A flared steel fuel tube seals on this small piece at the bottom of a threaded socket. Datum: the socket's mouth.

- Socket: 1/2-20 UNF thread for the first 8 mm, 11.5 mm inside the thread. The flat floor is 10 mm down.
- Below the floor, an 8 mm bore runs on for 4.2 mm.
- Sealing cone for a 5/16 in inverted flare: 42° from the axis, with its narrow end up, 6.35 mm below the mouth.
- The tube nut presses the flare down on the cone, and the seat must not sink or tilt.
- Clear bore: 5 mm or more.
- No leak past the piece at 100 kPa. It is fixed for good in the same furnace pass as its neighbours, before plating.
- Petrol, -40 to 120 °C; 30,000 a year.

The nut's force must go into the socket's floor and not into the braze. So the cone stands on an 11 mm foot, which passes the 11.5 mm thread bore and rests on the ring round the 8 mm hole.

Under the foot, a 7.9 mm shank goes 4 mm into the bore. It keeps the cone central, and its gap of 0.05 mm a side draws in the braze that seals it. It ends 0.2 mm short of the bore's end.

The cone runs from the foot's 1 mm high edge up to 6.2 mm diameter. A 5.6 mm bore leaves a flat of 0.3 mm there, so the top is not a knife edge.

C10C steel can be cold formed to this shape: a slug is hollowed from both ends as the cone is upset, and the web is pierced. Nothing is machined.

The model, in CadQuery:

```python
"""Flare seat. Z runs up the socket's axis: its floor is at FLARE_Z and its mouth, the brief's datum, at HEX_L."""

from math import radians, tan
import cadquery as cq

BRAZE = 0.05  # gap a side
HEX_L = 12
FLARE_DEPTH, FLARE_R, FLARE_ANGLE, FLARE_BORE = 6.35, 3.1, 42, 5.6  # the cone that the tube's flare seals on
FLARE_Z, FLARE_FOOT_R, SHANK_D = 2, 5.5, 8
FLARE_TOP = HEX_L - FLARE_DEPTH
FLARE_SEAT = [(FLARE_BORE / 2, -2), (SHANK_D / 2 - BRAZE, -2), (SHANK_D / 2 - BRAZE, FLARE_Z), (FLARE_FOOT_R, FLARE_Z),
              (FLARE_FOOT_R, FLARE_TOP - (FLARE_FOOT_R - FLARE_R) / tan(radians(FLARE_ANGLE))), (FLARE_R, FLARE_TOP), (FLARE_BORE / 2, FLARE_TOP)]

result = cq.Workplane("XZ").polyline(FLARE_SEAT).close().revolve(360, (0, 0, 0), (0, 1, 0))
```
